- Body of a robot's right hand. It hangs in the wrist and holds four fingers and the servos of wrist and thumb.
- Datum: wrist axis along x, fingers toward -z, back of the hand toward -y.
- Wrist: forearm lugs at x ±25.5. Servo 40 x 20 x 26, its horn at -x; an M5 pivot screw at +x. Swing ±45 degrees.
- Thumb servo 30 x 10 x 28, output upward at x 35.5, y 5, z -27.5, with a 16 mm hub above it that needs side support.
- Finger hinges at y -8 and x/z 38/-77, 13/-80, -12/-77, -36.5/-69, splayed outward by 9, 3, 3 and 9 degrees. Each root ends in a T-shaped key, 18 mm wide.
- Ten 0.5 mm lines cross the wrist at x 8.4 to 15, and must not move when it bends.
- A 12.8 mm deep tube guide and a screwed cover close the back.
- Load: 2 kg, 55 mm below the wrist's axis and 25 mm in front of it.
- 50 a year.

Nearly everything goes in from the back: both servos, the finger keys and the tube guide. One cover then holds them all. Pockets, T-slots and curved lips in several directions suit PA12 powder, and nothing else would be cheap at 50 a year.

The palm is 27.5 mm thick. The 20 mm wide wrist servo leaves a 3 mm front wall. Toward the wrist the front slopes back, and there 1.7 mm is left at the slot for the servo's upper tab and 1.9 mm at the channel for the leads. With the slope 2 mm further back, the tab's slot would leave only 0.15 mm, too thin to print, and the channel would break out at the top edge. At the wrist the body is 50 mm wide, 0.5 mm clear of each lug, with a hole for the M5 insert opposite the horn.

The lines pass a slot between two lips of 4 mm radius, 1.2 mm apart on the wrist's axis. When the hand bends they roll onto one lip or the other, so their length hardly changes.

The T-slots have 0.15 mm of play and carry the fingers' pull on their shoulders, without screws. A saddle of 16.2 mm beside the thumb's hub takes the grip, which would otherwise bend the servo's shaft. The guide's recess ends 13 mm below the back face.

CAD program (FreeCAD, mm):

```python
"""Right palm. It is drawn as a left one, with the thumb at -x, and mirrored in the last step."""

import math
import FreeCAD as App
import Part
from FreeCAD import Vector

SEAM = 0.5  # between covers, and between links that turn on each other
PRINT_PLAY = 0.3  # where a face that is left as printed meets another
LUG_X = (25.5, 34.5)
THROAT_X, THROAT_GAP, THROAT_R = (-15, -8.4), 1.2, 4  # the fingers' lines cross the wrist on its axis, so that it does not pull them
PALM_CHANNEL = (-2, 4)
THUMB_LEAD = (-8.5, -57)
PALM = [(-25, 21), (25, 21), (25, -15), (28, -23), (41, -39), (44.5, -47), (46, -60), (0, -72), (-47.5, -68), (-47.5, -38), (-42, -30), (-28, -21), (-25, -15)]
PALM_Y = (-14.5, 13)
KNUCKLES = dict(index=(-38, -77, -9), middle=(-13, -80, -3), ring=(12, -77, 3), little=(36.5, -69, 9))  # x, z, splay
KNUCKLE_Y = -8
KNUCKLE_KEY = (12, 14.6, 17.5)
DIGIT_R = 8.5
THUMB_AT = (-35.5, 5, -27.5)
LINER_D = 1.6
PALM_FLOOR = -1.5
THUMB_TOP, THUMB_PORT = 9, (-3.5, -16)  # the thumb's lines come from the palm in two plastic tubes, the curling one across the thumb's axis
THUMB_HUB_D, THUMB_SADDLE = 16, (-100, 10)  # a saddle in the palm bears the hub between these angles, where lines and grip press it


class Servo:
    """The output points along +z and ends at z = 0; the case lies toward +x."""

    def __init__(self, x, width, z, tab, tab_z):
        self.x, self.width, self.z, self.tab, self.tab_z = x, width, z, tab, tab_z


STANDARD = Servo((-10, 30), 20, (-43, -6), 7, (-16, -13.5))
LOW = Servo(STANDARD.x, STANDARD.width, (-32, -6), STANDARD.tab, STANDARD.tab_z)  # the low-profile case
THIN = Servo((-5.5, 24.5), 10, (-33, -5), 4.5, (-12, -10))


def mount(origin, x, z):
    x, z = Vector(*x), Vector(*z)
    return App.Placement(Vector(*origin), App.Rotation(x, z.cross(x), z, "ZXY"))


def both(*spots):
    """Each spot and its mirror image."""
    return [(s * u, v) for u, v in spots for s in (1, -1)]


WRIST_SERVO = mount((LUG_X[0], 0, 0), (0, 0, -1), (1, 0, 0))
THUMB_SERVO = App.Placement(Vector(*THUMB_AT), App.Rotation())
KNUCKLE_AT = {name: App.Placement(Vector(x, KNUCKLE_Y, z), App.Rotation(Vector(0, 1, 0), -splay)) for name, (x, z, splay) in KNUCKLES.items()}
CLEARANCE = {2.2: 2.6, 2.5: 2.9, 2.9: 3.4, 3: 3.4, 3.5: 4, 4: 4.5, 5: 5.5, 6: 6.6}


class Screws:
    """A set of like tapping screws, driven along way; their heads bear at seat on that axis."""

    def __init__(self, d, length, way, seat, spots):
        self.d, self.length, self.way, self.seat, self.spots = d, length, way, seat, spots

    def along(self, depth):
        return self.seat + (depth if self.way[0] == "+" else -depth)


HAND_SCREWS = Screws(2.2, 9.5, "+y", PALM_Y[0] - 1, [*both((19, 16)), (-44, -52)])
PALM_SCREW = Screws(2.9, 13, "-y", 2, [(0, -55)])


def pivot_at(x):
    """A pivot on the x axis: z points outward, from the face of the link that holds the insert."""
    return mount((x, 0, 0), (0, 0, 1), (math.copysign(1, x), 0, 0))


AXES = dict(x=Vector(1, 0, 0), y=Vector(0, 1, 0), z=Vector(0, 0, 1))


def across(axis, at, u, v):
    """A point in the plane across an axis. Its coordinates are y, z for x; x, z for y; x, y for z."""
    return dict(x=Vector(at, u, v), y=Vector(u, at, v), z=Vector(u, v, at))[axis]


def placed(shape, place):
    return shape.transformed(place.toMatrix())


def prism(points, axis, a, b):
    corners = [across(axis, a, u, v) for u, v in points]
    return Part.Face(Part.makePolygon(corners + corners[:1])).extrude(AXES[axis] * (b - a))


def block(xs, ys, zs):
    return Part.makeBox(xs[1] - xs[0], ys[1] - ys[0], zs[1] - zs[0], Vector(xs[0], ys[0], zs[0]))


def rods(d, axis, a, b, spots):
    return [Part.makeCylinder(d / 2, abs(b - a), across(axis, min(a, b), u, v), AXES[axis]) for u, v in spots]


def seat(d, z, depth, lead=0.5):
    """A round seat sunk from z, with its lead-in."""
    bore = Part.makeCylinder(d / 2, depth, Vector(0, 0, z - depth))
    return bore.fuse(Part.makeCone(d / 2, d / 2 + lead, lead, Vector(0, 0, z - lead)))


def head_room(screws):
    """The diameter of a counterbore for a screw's head."""
    return round(1.9 * screws.d + 0.9)


def clear(screws, through, sink):
    """Clearance holes, and counterbores that reach sink behind the heads."""
    holes = rods(CLEARANCE[screws.d], screws.way[1], screws.seat, screws.along(through), screws.spots)
    return holes + rods(head_room(screws), screws.way[1], screws.seat, screws.along(-sink), screws.spots)


def pilot(screws, start=0, past=1.5):
    """Holes for tapping screws."""
    return rods(round(0.8 * screws.d, 1), screws.way[1], screws.along(start), screws.along(screws.length + past), screws.spots)


def pivot_land(part, place, depth=6):
    """The land that a pivot bearing's inner ring is screwed against, and the hole of its insert. Its cone leads the fork on."""
    part = part.fuse(placed(Part.makeCone(5.7, 4.2, 1, Vector(0, 0, -1)), place)).removeSplitter()
    return part.cut(placed(Part.makeCylinder(3, depth, Vector(0, 0, -depth)), place))


def symmetric(half):
    """The whole outline from its half at +x."""
    return [*half, *((-u, v) for u, v in half[::-1] if u)]


def knuckle_key(play=0.0):
    """The T by which a knuckle hangs in the palm."""
    root, neck, head = KNUCKLE_KEY
    return symmetric([(5 + play, root - 1), (5 + play, neck - play), (9 + play, neck - play), (9 + play, head + play)])


def palm_plate(a, b):
    plate = prism(PALM, "y", a, b)
    for place in KNUCKLE_AT.values():
        plate = plate.cut(placed(block((-13.2, 13.2), (-30, 30), (-30, KNUCKLE_KEY[0] + 0.1)), place))
    return plate


def throat(part):
    """The slot by which the lines cross the wrist: two funnels that meet between round lips on its axis."""
    lip, (back, front), (x0, x1) = THROAT_GAP / 2 + THROAT_R, PALM_Y, THROAT_X
    part = part.cut(prism([(lip, 0), (front + 1, 8), (front + 1, 23), (back, 23), (back, 8), (-lip, 0), (back, -6), (back, -33), (-1, -33)], "x", x0, x1))
    part = part.fuse(rods(2 * THROAT_R, "x", x0 - 0.5, x1 + 0.5, both((lip, 0)))).removeSplitter()
    part = part.cut(prism([(x0, -12), (x0 - 4, -32.5), (x1 + 0.8, -32.5), (x1, -27)], "y", back, 0))
    (y, z), r = THUMB_PORT, LINER_D / 2 + 0.2
    port = block((-26, x0 + 1), (y - r, y + r), (z - 2 * r, z + 2 * r))
    part = part.cut(port.makeFillet(0.8, [e for e in port.Edges if e.BoundBox.XLength > 1]))
    return part.cut(prism([(x0 + 1, z + 9), (x0 - 1, z + 5), (x0 - 5, z + 1.5), (x0 + 1, z)], "y", y - r, y + r + 1))  # the thumb's tubes bend into their hole here


def key_tops(up, half=5):
    """x, z of two points over each knuckle's key."""
    return [(p.x, p.z) for place in KNUCKLE_AT.values() for x in (-half, half) for p in [place.multVec(Vector(x, 0, KNUCKLE_KEY[2] + up))]]


def make_left_palm():
    back, front = PALM_Y
    part = palm_plate(back, front)
    part = part.common(prism([(back - 1, 22), (8, 22), (front, 16.3), (front, -62), (front - 8, -71), (back - 1, -71)], "x", -60, 60))  # the slope at the wrist leaves a wall before the servo's upper tab and the leads
    part = part.cut(block((-60, -LUG_X[0] + SEAM), (-5.5, 20), (THUMB_AT[2] + THIN.z[1], 0)))  # the thumb swings here
    part = part.cut(prism([(33, -36), (24, -32), (-31, -32), (-42, -44), *key_tops(-0.5)], "y", back, PALM_FLOOR))
    pocket = prism([(7, -41), (33, -41), (36, -48), (7, -55)], "y", back, front - 3)
    part = part.cut(pocket.makeFillet(2, [e for e in pocket.Edges if e.BoundBox.YLength > 1]))
    for servo, place in ((LOW, WRIST_SERVO), (THIN, THUMB_SERVO)):
        ys, play = (-20, servo.width / 2), 0.2
        part = part.cut(placed(block((servo.x[0] - play, servo.x[1] + play), ys, (servo.z[0] - play, servo.z[1] + play)), place))
        part = part.cut(placed(block((servo.x[0] - servo.tab - play, servo.x[1] + servo.tab + play), ys, (servo.tab_z[0] - 0.15, servo.tab_z[1] + 0.15)), place))

    r, z = 10.6, STANDARD.z[1]
    sides = Part.makePolygon([Vector(-r, 0, z), Vector(-r, -20, z), Vector(r, -20, z), Vector(r, 0, z)])
    end = Part.Arc(Vector(r, 0, z), Vector(0, r, z), Vector(-r, 0, z)).toShape()
    slot = Part.Face(Part.Wire([*sides.Edges, end])).extrude(Vector(0, 0, 1 - z))
    part = part.cut(placed(slot, WRIST_SERVO))

    part = part.cut(placed(block((-4, 4), (-20, 0), (THIN.z[1], 0.5)), THUMB_SERVO))
    ends = [(16 * math.cos(a), 16 * math.sin(a)) for a in map(math.radians, THUMB_SADDLE)]
    saddle = prism([(0, 0), ends[0], (12, ends[0][1]), (12, ends[1][1])], "z", 1, THUMB_TOP)
    part = part.fuse(placed(saddle, THUMB_SERVO)).removeSplitter()
    part = part.cut(placed(seat(THUMB_HUB_D + 0.2, THUMB_TOP, THUMB_TOP - 1), THUMB_SERVO))
    part = pivot_land(part, pivot_at(-LUG_X[0]), 7)
    for place in KNUCKLE_AT.values():
        part = part.cut(placed(prism(knuckle_key(PRINT_PLAY / 2), "y", -20, DIGIT_R - 1), place))
    part = throat(part)
    part = part.cut(block(PALM_CHANNEL, (back, 7), (0, 22)))
    part = part.cut(block(PALM_CHANNEL, (back, -LOW.width / 2), (-34, 0)))
    part = part.cut(prism([(PALM_CHANNEL[1], -32), (PALM_CHANNEL[0], -32), (-4.5, -44), (THUMB_LEAD[0] - 2.5, -55), (THUMB_LEAD[0] + 2.5, -55), (0.5, -44)], "y", PALM_FLOOR, 2))  # the thumb servo's lead passes under the guide
    part = part.cut(block((THUMB_LEAD[0] - 3, THUMB_LEAD[0] + 3), (back, 8), (THUMB_LEAD[1] - 3, THUMB_LEAD[1] + 3)))
    for hole in pilot(HAND_SCREWS) + clear(PALM_SCREW, 4, 20):
        part = part.cut(hole)
    return part.removeSplitter()


piece = make_left_palm()

result = piece.mirror(Vector(0, 0, 0), Vector(1, 0, 0))
Part.show(result)
```
